The last piece of a robot arm carries the tool and a small circuit board. Datum: the wrist's turning end face, Ø69.4, which stands 0.5 mm proud of its fixed Ø80 housing; z points to the tool.

- Wrist: a Ø63.96 spigot stands out 8.5 mm, with eight M3 threads at z = 4.5, at 22.5° and every 45°. A Ø3 dowel stands out of it by 1.5 mm at 0°, z = 3.
- Tool: ISO 9409-1-50-4-M6, pin hole at 0°, face no farther than z = 52.
- Board: Ø55 × 1.6 mm, two M3 screws on Ø46 at ±90°, fitted from the wrist side.
- Two push buttons and a socket, each with an M10 × 1 body 10 mm long, must be reachable from the side.
- A light ring, 3 mm wide with an inside diameter of 76, is visible all round.

Tool load is 5 kg, and the wrist's brake holds 35 N m. Dust and damp are usual. Make 120 a year.

Everything here is round about one axis, so it is turned from 6061. At the wrist end a Ø64 socket, 9 mm deep, takes the spigot, with countersunk holes for the M3 screws and a slot for the dowel.

Behind it is a Ø58 room for the board, which seats at z = 30. The wall there is 11 mm thick, enough for the whole 10 mm of each M10 × 1 body. The three threads are at z = 23, at 180°, 270° and 0°.

The tool face is at z = 46, with a Ø63 rim and a Ø31.5 recess, both 6 mm high. Above the board's seat 16 mm of metal remains, so the M6 holes, drilled 12 mm deep, stay blind and let no damp in. The light ring has a groove 3.15 mm wide and 2 mm deep, with a Ø2.5 hole for its lead. That hole and the three M10 × 1 threads open into the board's room. The hole leaves 0.5 mm round the light's 1.5 mm lead, and a flat seal doesn't close on the round wall, so without sealant all four would let damp in. The lead is therefore bedded in neutral-cure silicone, and the three bodies are screwed in with the same silicone on their threads. It gives off no acid that would corrode the board, and it doesn't crack plastic bodies, as anaerobic thread sealant can. A button or socket that is changed gets fresh silicone.

The model, in build123d:

```python
"""Tool flange."""

from dataclasses import dataclass
from types import SimpleNamespace
from build123d import *

SLIP = 0.04  # by which the slot is wider than its dowel
LEAD = 0.5  # lead-in chamfers
SEAM = 0.5  # gap between links that turn against each other
PITCH = {2.5: 0.45, 3: 0.5, 4: 0.7, 5: 0.8, 6: 1, 8: 1.25, 10: 1.5, 12: 1.75, 22: 1.5, 25: 1.5}
CLEAR = {2.5: 2.9, 3: 3.4, 4: 4.5, 5: 5.5, 6: 6.6, 8: 9, 10: 11}
SINK = 2.24  # ISO 10642 head, in screw diameters
TOOL_L, TOOL_RIM, TOOL_RECESS, TOOL_PCD, TOOL_STEP = 46, 63, 31.5, 50, 6  # ISO 9409-1-50-4-M6
TOOL_ROOM = 58
TOOL_BOARD_Z = 30
TOOL_BOARD_PCD = 46
TOOL_PORT_Z = 23
LIGHT_Z, LIGHT_W, LIGHT_DEPTH = 11, 3.15, 2
END_PLATE_T, END_PLATE_LIP = 4, 1.5
WAVE_ROOM = 2


def joint_sizes(**sizes):
    """The sizes of the wrist's joint. Its heights (z_...) count from a point inside the joint, not from this part's datum, and aren't used here."""
    s = SimpleNamespace(**sizes)
    s.r = s.od / 2
    s.spigot = s.socket_depth - SEAM
    s.z_front = -s.mouth - s.spigot
    s.z_spline = -s.mouth + 1
    s.z_race = s.z_spline + s.spline_t
    s.z_brim = s.z_race + s.race_t
    s.z_frame = s.z_brim + s.brim_t
    s.z_seat = s.z_frame + s.plate_t
    s.z_wall = s.z_frame + 3
    s.z_clip = s.z_wall - 3.5
    s.z_bearing = s.z_clip - s.bearing[2]
    s.z_seal = s.z_bearing - 6
    s.z_stator = s.z_wall + 1 + s.winding
    s.z_spigot = s.z_stator + s.stack + s.winding + 1
    s.z_end = s.z_spigot + 3
    s.z_brake = s.z_end + END_PLATE_T
    s.z_spring = s.z_brake - END_PLATE_LIP - WAVE_ROOM
    s.z_rear = s.z_spring - s.bearing[2]
    s.z_motor_ring = s.z_brake + s.brake_t + 1
    s.z_output_ring = s.z_motor_ring + s.ring_t + 2
    s.z_board = s.z_brake + s.pillar
    s.z_tube = s.z_front + s.recess[1]
    s.hub = s.bearing[0] - 1
    s.z_tube_bearing = s.z_motor_ring + s.ring_t - s.tube_bearing[2]
    s.z_shaft_end = s.z_tube_bearing - 1.5
    s.shaft_end = s.hub - 0.5
    s.pilot = s.race_d + 2
    s.radial_n = len(s.radial_turns)
    s.x_radial = s.branch - s.radial_at
    s.r_radial = round(s.waist / 2 + (s.r - s.waist / 2) * s.x_radial / s.branch - 0.4, 1)
    return s


SMALL = joint_sizes(
    name="Small", od=80, mouth=54, top=42, branch=48, waist=68, blend=5, wall=4,
    socket=64, socket_depth=9, radial=3, radial_turns=[45 * k + 22.5 for k in range(8)], radial_at=4.5, radial_l=12, recess=(34, 4), rim_t=5, seal=(2, 1.3),
    gear_od=70, gear_pcd=64, gear_screw=3, gear_n=8, gear_l=25, spline_od=50, spline_pcd=44, spline_start=0, spline_l=16, sunk=(6, 4.5),
    cup=35, race_d=54, spline_t=7, race_t=13, brim_t=2.5, plate_t=4, ledge_t=9, sleeve=58, boss=32,
    stator=50, stack=13, winding=4, rotor=(22, 29), bearing=(17, 26, 5), bearing_name="6803", seal_od=24, shaft_bore=13, clip=(26.8, 1.3, 1.2, 1.75), wave=(2, 4.2, 55, 0.5),
    brake=36, brake_t=13, brake_pcd=42, small_screw=2.5, brake_l=6, disc_hub=7, lead_r=21.5, lead_d=2.5, sensor_turn=20,
    ring_d=28, ring_bore=19, ring_t=3, tube=(12, 8), tube_bearing=(10, 15, 4), tube_bearing_name="6700",
    pillar=25, pillar_pcd=54, board=(62, 13), notch=18, harness_plug=26.5, motor_plug=27, opening=64, cap_pcd=72, cap_d=64, cap_brim=1, harness=4,
    plugs=dict(harness=(2.6, 18, 12.65, 7.4, 3.2), motor=(1, 16.6, 12.65, 4.4, 3.2), brake=(1.4, 8.3, 5.9, 4.8, 0), thermistor=(2.7, 5, 5.8, 4.3, 0)),
    pegs=dict(harness=(3, 5.82, (0,)), motor=(3, 4.32, (0,))),
)
DOWEL_D = 3
KEY_OUT = 1.5
KEY_AT = 3
KEY_SLOT = KEY_AT + DOWEL_D / 2 + 0.5
HERE = Location()
FLIP = Rot(180, 0, 0)
HANGING = (Align.CENTER, Align.CENTER, Align.MAX)


@dataclass
class Holes:
    """A pattern of like holes. Each place lies at a mouth, with z out of the metal."""

    places: list
    d: float
    depth: float
    kind: str = "drill"  # drill, tap or ream
    blind: bool = False
    sink: float = 0  # diameter of a countersink
    counterbore: tuple = ()  # diameter and depth
    fine: float = 0  # pitch of a fine thread

    @property
    def pitch(self):
        return self.fine or PITCH[self.d]

    @property
    def pilot(self):
        return round(self.d - self.pitch, 2 if self.d < 3 else 1) if self.kind == "tap" else round(self.d - (0.2 if self.d < 13 else 0.5), 1) if self.kind == "ream" else self.d

    @property
    def drilled(self):
        return self.depth + self.blind * (round(3 * self.pitch, 1) if self.kind == "tap" else 1 if self.kind == "ream" else 0)


def drill(*patterns):
    for h in patterns:
        with Locations(*h.places):
            Cylinder(h.d / 2, h.depth, align=HANGING, mode=Mode.SUBTRACT)
            if h.drilled > h.depth:
                Cylinder(h.pilot / 2, h.drilled, align=HANGING, mode=Mode.SUBTRACT)
            if h.counterbore:
                Cylinder(h.counterbore[0] / 2, h.counterbore[1], align=HANGING, mode=Mode.SUBTRACT)
        if h.sink:
            with Locations(*[p * Pos(0, 0, 1) for p in h.places]):
                Cone(0.5, h.sink / 2 + 1, h.sink / 2 + 0.5, align=HANGING, mode=Mode.SUBTRACT)


def countersunk(places, screw, depth):
    return Holes(places, CLEAR[screw], depth, sink=round(SINK * screw, 2))


def bolt_circle(pcd, count, z, start=0, down=False):
    return [Rot(0, 0, start + 360 * k / count) * Pos(pcd / 2, 0, z) * (FLIP if down else HERE) for k in range(count)]


def spokes(r, z, count=6, start=30):
    return [Rot(0, 0, start + 360 * k / count) * Pos(r, 0, z) * Rot(0, 90, 0) for k in range(count)]


def socket_spokes(s, r, z):
    """The radial screws of a socket, one for each thread in the wrist's spigot."""
    return [p for turn in s.radial_turns for p in spokes(r, z, 1, turn)]


def key_slot(s):
    """For the dowel that stands out of the wrist's spigot, in the mouth of the socket."""
    with BuildSketch(mode=Mode.PRIVATE) as outline:
        with Locations((s.socket / 2 + KEY_OUT - 5, 0)):
            SlotCenterToCenter(10, DOWEL_D + SLIP)
    return outline.face()


def section(points):
    """Half the section of a round piece, from its (radius, height) corners."""
    return Plane.XZ * Face(Wire.make_polygon(points))


def sleeve(inner, outer, z0, z1):
    return [(inner / 2, z0), (outer / 2, z0), (outer / 2, z1), (inner / 2, z1)]


def chamfered(points):
    """A turned outline with a chamfer at each corner that has one as its third number."""
    out = []
    for k, (r, z, *size) in enumerate(points):
        near = (points[k - 1], points[(k + 1) % len(points)])
        out += [tuple(Vector(r, z) + (Vector(*n[:2]) - Vector(r, z)).normalized() * size[0])[:2] for n in near] if size else [(r, z)]
    return out


def socket_screws(s, z):
    """Radial screws through a plain round socket wall."""
    return countersunk(socket_spokes(s, s.r - 0.4, z), s.radial, s.r - s.socket / 2 + 0.6)


def tool_flange_outline():
    s, face, ledge = SMALL, TOOL_L - TOOL_STEP, TOOL_BOARD_PCD / 2 - 4
    return chamfered([(s.socket / 2, 0, LEAD), (s.r, 0, 0.3), (s.r, face, 1.5), (TOOL_RIM / 2, face), (TOOL_RIM / 2, TOOL_L, LEAD), (TOOL_RECESS / 2, TOOL_L, LEAD), (TOOL_RECESS / 2, face), (0, face),
                      (0, TOOL_BOARD_Z + 3), (ledge, TOOL_BOARD_Z + 3), (ledge, TOOL_BOARD_Z), (TOOL_ROOM / 2, TOOL_BOARD_Z), (TOOL_ROOM / 2, s.socket_depth), (s.socket / 2, s.socket_depth)])


def tool_flange_holes():
    s, wall = SMALL, SMALL.r - TOOL_ROOM / 2 + 1.5
    return dict(
        tool=Holes(bolt_circle(TOOL_PCD, 4, TOOL_L, 45), 6, 9, "tap", blind=True),
        pin=Holes(bolt_circle(TOOL_PCD, 1, TOOL_L), 6, 8, "ream", blind=True),
        board=Holes(bolt_circle(TOOL_BOARD_PCD, 2, TOOL_BOARD_Z, 90, down=True), 3, 6, "tap", blind=True),
        radial=socket_screws(s, s.radial_at),
        # Neutral-cure silicone on the threads of the three bodies, and round the light's lead, keeps damp out of the board's room
        port=Holes(spokes(s.r, TOOL_PORT_Z, 4, 180)[:3], 10, wall, "tap", fine=1),
        light=Holes(spokes(s.r, LIGHT_Z + LIGHT_W / 2, 1, 90), 2.5, wall),
    )


with BuildPart() as flange:
    revolve(section(tool_flange_outline()), Axis.Z)
    revolve(section(sleeve(SMALL.od - 2 * LIGHT_DEPTH, SMALL.od + 2, LIGHT_Z, LIGHT_Z + LIGHT_W)), Axis.Z, mode=Mode.SUBTRACT)
    extrude(key_slot(SMALL), KEY_SLOT, mode=Mode.SUBTRACT)
    drill(*tool_flange_holes().values())

result = flange.part
```
